On a robot's arm carriage, this part joins a lift drive's reducer and two belt idlers to a 15 mm plate. The reducer is round, 70 mm across, with a 52 mm spigot, four M5 threads on a 62 mm circle and a shaft that ends 36 mm from its face; it comes through a 71 mm hole in the plate. Measured from the shaft's axis and the plate's front, the belt's middle runs 50 mm in front, and the 50 mm idlers sit 50 mm either side and 13 mm toward the moving stage. They turn on M8 posts with 32 mm feet and 14 mm spigots, whose feet stay seated up to 55 N m. Belt pull peaks at 1,170 N; 400 a year.

A belt turned through a right angle loads its idler with 1,170 x √2 = 1,650 N. On posts standing on the carriage plate, 50 mm from the belt, that makes 83 N m, and their feet would lift. So the head brings the seats forward by 32 mm. The posts are then 18 mm long and see 30 N m.

The reducer comes forward too, into a 71 mm pocket 22 mm deep. It bolts against a 10 mm web, which puts the belt 28 mm from its face, within the shaft's length.

I mill it from 6061 plate in two set-ups. Spigot bore and post seats are cut from the same side, so the three axes agree. Four M6 screws hold it to the carriage. Their heads are sunk 10 mm, so that screws 35 mm long reach 13 mm into the plate. The 138 mm wide outline narrows on the side away from the belt.

The part in CadQuery (millimetres):

```python
"""Product lift head. In its drive's frame. The reducer comes through the carriage plate into the pocket."""

import math
import cadquery as cq

PITCH = {3: 0.5, 4: 0.7, 5: 0.8, 6: 1, 8: 1.25, 10: 1.5, 12: 1.75}
TAP_DRILL = {3: 2.5, 4: 3.3, 5: 4.2, 6: 5, 8: 6.8, 10: 8.5, 12: 10.2}
CLEAR = {3: 3.4, 4: 4.5, 5: 5.5, 6: 6.6, 8: 9, 10: 11, 12: 13.5, 16: 18}
COUNTERBORE = {4: 8.2, 5: 9.5, 6: 11, 8: 14}
LEAD_IN = 0.4
GUIDE_20 = {"height": 30}  # HGH20
HTD_5M = {"pitch": 5, "back": 1.7, "cord": 0.57}  # ISO 13050 H5M
CLAMP_T = 15
ROUND_70 = {"size": 70, "spigot": 52, "circle": 62, "screw": 5}  # output face of a round planetary reducer of size 70, whose shaft ends 36 from it
LIFT_PULLEY = {"belt": HTD_5M, "teeth": 30}
LIFT_IDLER = {"d": 50}
SHORT_POST = 18
POST_SPIGOT_D = 14
POST_SPIGOT_L = 2
LIFT_X = 130
HEAD_WEB, HEAD_GRIP, HEAD_SCREWS = 10, 22, [(-42, 18), (42, 18), (-31, -33), (31, -33)]  # the lift head brings reducer and idlers out to the belt
STAGE_OUT = 75
STAGE_D = 40


def tip_radius(pulley):
    return round(pulley["teeth"] * pulley["belt"]["pitch"] / math.tau - pulley["belt"]["cord"], 2)


head_t = GUIDE_20["height"] + STAGE_D / 2 - SHORT_POST
sole = HEAD_WEB - head_t
rise = LIFT_X - STAGE_OUT - CLAMP_T - HTD_5M["back"]
spread = tip_radius(LIFT_PULLEY) + HTD_5M["back"] + LIFT_IDLER["d"] / 2
idlers = [(side * spread, LIFT_IDLER["d"] / 2 - rise) for side in (-1, 1)]
face_bolts = ROUND_70["circle"] / math.sqrt(2)
bore = ROUND_70["spigot"] / 2

half = [(69, -41), (69, 2), (36, 39.5)]
head = (
    cq.Workplane("XY", origin=(0, 0, sole))
    .polyline(half + [(-x, y) for x, y in half[::-1]])
    .close()
    .extrude(head_t)
)
head = head.edges("|Z").edges("not <Y").fillet(12)
head = head.edges("|Z").edges("<Y").fillet(24)

# reducer pocket and spigot bore
head = head.faces("<Z").workplane(origin=(0, 0, 0)).hole(ROUND_70["size"] + 1, -sole)
head = head.faces(">Z").workplane(origin=(0, 0, 0)).hole(ROUND_70["spigot"])
head = head.edges(
    cq.selectors.BoxSelector((-bore - 1, -bore - 1, -1), (bore + 1, bore + 1, 1), boundingbox=True)
).chamfer(LEAD_IN)

# reducer screws
head = (
    head.faces(">Z").workplane(origin=(0, 0, 0))
    .rect(face_bolts, face_bolts, forConstruction=True)
    .vertices()
    .hole(CLEAR[ROUND_70["screw"]], HEAD_WEB)
)

# idler posts
head = (
    head.faces(">Z").workplane(origin=(0, 0, 0))
    .pushPoints(idlers)
    .cboreHole(8, POST_SPIGOT_D, POST_SPIGOT_L + 0.2, 20)
)
head = (
    head.faces(">Z").workplane(origin=(0, 0, 0))
    .pushPoints(idlers)
    .hole(TAP_DRILL[8], 20 + 2 * PITCH[8])
)

# head screws
head = (
    head.faces(">Z").workplane(origin=(0, 0, 0))
    .pushPoints(HEAD_SCREWS)
    .cboreHole(CLEAR[6], COUNTERBORE[6], head_t - HEAD_GRIP)
)

result = head
```
